A child steers a toy with one thumb on this four-way key of a hand remote. Heights are from the top of the circuit board. Four rubber keys, 9.5 mm from the centre at right angles, have their tops at 3.4 mm, close after 0.8 mm of travel and push the key back up. Opposite ones must never close together. Between them the rubber mat has a 3.2 mm hole down to the board. The shell has a round hole of 28.3 mm, whose inner edge lies at 4.4 mm and whose outer edge is at about 9.4. Two ribs of the shell, 1.6 mm wide, hang at the front and back edge of that hole, 14.25 to 15.25 mm from the centre. The remote may be 35 mm thick, and the board's top lies 17 mm above its underside. We need 200,000 a year.

Opposite keys stay apart only if the pad rocks, so it has a pivot of its own. A 2.6 mm post with a round tip goes through the mat's hole and ends 0.65 mm above the board. So the pad's middle can sink by only 0.65 mm, which closes nothing. A key gets its 0.8 mm only when the pad tips, and the one opposite then travels 0.5 mm at most and stays open.

Four 3 mm posts bear on the rubber keys. The cap is 28 mm across, 0.15 mm clear of the hole all round, and hollow with walls of 1.2 mm or a little more. A flange of 30.2 mm, 1 mm thick, keeps it in the shell, and two notches in it straddle the ribs so that the pad can't turn off its keys.

The top stands about 2.6 mm proud and is dished by 0.8 mm for the thumb to find the middle. It is moulded in black ABS, parted under the flange with no slides.

The model, in build123d:

```python
"""Remote pad. Its origin is its own centre at the level of the posts' tips, 3.4 mm above the board's top; PAD_AT is that centre's place in the remote."""

import math
from build123d import *

SUB = Mode.SUBTRACT
DRAFT = 0.6
PAD_AT = (0, 1)
PAD_D = 28
PAD_KEYS = [(PAD_AT[0] + x, PAD_AT[1] + y) for x, y in ((0, 9.5), (9.5, 0), (0, -9.5), (-9.5, 0))]
KEY_H = 3.4
FLANGE_T = 1
PAD_PIVOT, PAD_SINK = 1.3, 0.65  # the pad sinks onto its pivot and rocks there, so opposite keys never close together


def tan(degrees):
    return math.tan(math.radians(degrees))


def turned(point, degrees, about=(0, 0)):
    """A point of a plane, turned anticlockwise."""
    c, s = math.cos(math.radians(degrees)), math.sin(math.radians(degrees))
    u, v = point[0] - about[0], point[1] - about[1]
    return about[0] + c * u - s * v, about[1] + s * u + c * v


def rod(d, a, b, far_d=None):
    """A cylinder, or a cone, from a to b."""
    a, b = Vector(a), Vector(b)
    plane = Plane(origin=a, z_dir=b - a)
    return Solid.make_cone(d / 2, far_d / 2, (b - a).length, plane) if far_d else Solid.make_cylinder(d / 2, (b - a).length, plane)


def peg(d, at, z0, z1, far_d=None):
    return rod(d, (*at, z0), (*at, z1), far_d)


def post(d, at, tip, root):
    """A boss or a hole along Z with draft: d at its tip, wider toward its root."""
    return peg(d, at, tip, root, d + 2 * abs(root - tip) * tan(DRAFT))


def box(x0, x1, y0, y1, z0, z1):
    return Solid.make_box(abs(x1 - x0), abs(y1 - y0), abs(z1 - z0), Plane((min(x0, x1), min(y0, y1), min(z0, z1))))


def spun(*profile):
    """A profile of (r, z) points turned about Z; a point in a list of its own is the middle of an arc."""
    points, edges, k = [*profile, profile[0]], [], 0
    at = lambda p: (p[0], 0, p[1])
    while k < len(profile):
        arc = isinstance(points[k + 1], list)
        edges.append(Edge.make_three_point_arc(at(points[k]), at(points[k + 1][0]), at(points[k + 2])) if arc else Edge.make_line(at(points[k]), at(points[k + 1])))
        k += 1 + arc
    return Solid.revolve(Face(Wire(edges)), 360, Axis.Z)


def both(shape):
    """A shape and its mirror image across y = 0."""
    return [shape, shape.mirror(Plane.XZ)]


def key_cap(d, high, crown):
    """A hollow cap with a flange; a positive crown is domed, a negative one dished."""
    r = d / 2
    top = lambda wide, z: [(wide, z), [(wide / 2, z + crown * 0.75)], (1.8, z + crown * (1 - (1.8 / wide) ** 2)), (0, z + crown * (1 - (1.8 / wide) ** 2))]
    return spun((r - 1.2, 0), (r + 1.1, 0), (r + 1.1, FLANGE_T), (r, FLANGE_T), (r - 0.12, high - 0.8), [(r - 0.35, high - 0.25)], *top(r - 0.9, high), *top(r - 1.35, high - 1.4)[::-1])


centre = PAD_PIVOT + PAD_SINK - KEY_H
with BuildPart() as rocker:
    add([key_cap(PAD_D, 8.6, -0.8), *(post(3, (x - PAD_AT[0], y - PAD_AT[1]), 0, 7.4) for x, y in PAD_KEYS)])
    add(post(2 * PAD_PIVOT, (0, 0), centre, 7))
    add(Pos(0, 0, centre) * spun((0, 0), (PAD_PIVOT, 0), [turned((PAD_PIVOT, 0), -45)], (0, -PAD_PIVOT)))
    add(both(box(-1, 1, PAD_D / 2 + 0.1, PAD_D, -1, FLANGE_T + 1)), mode=SUB)  # notches for the shell's two ribs

result = rocker.part
```
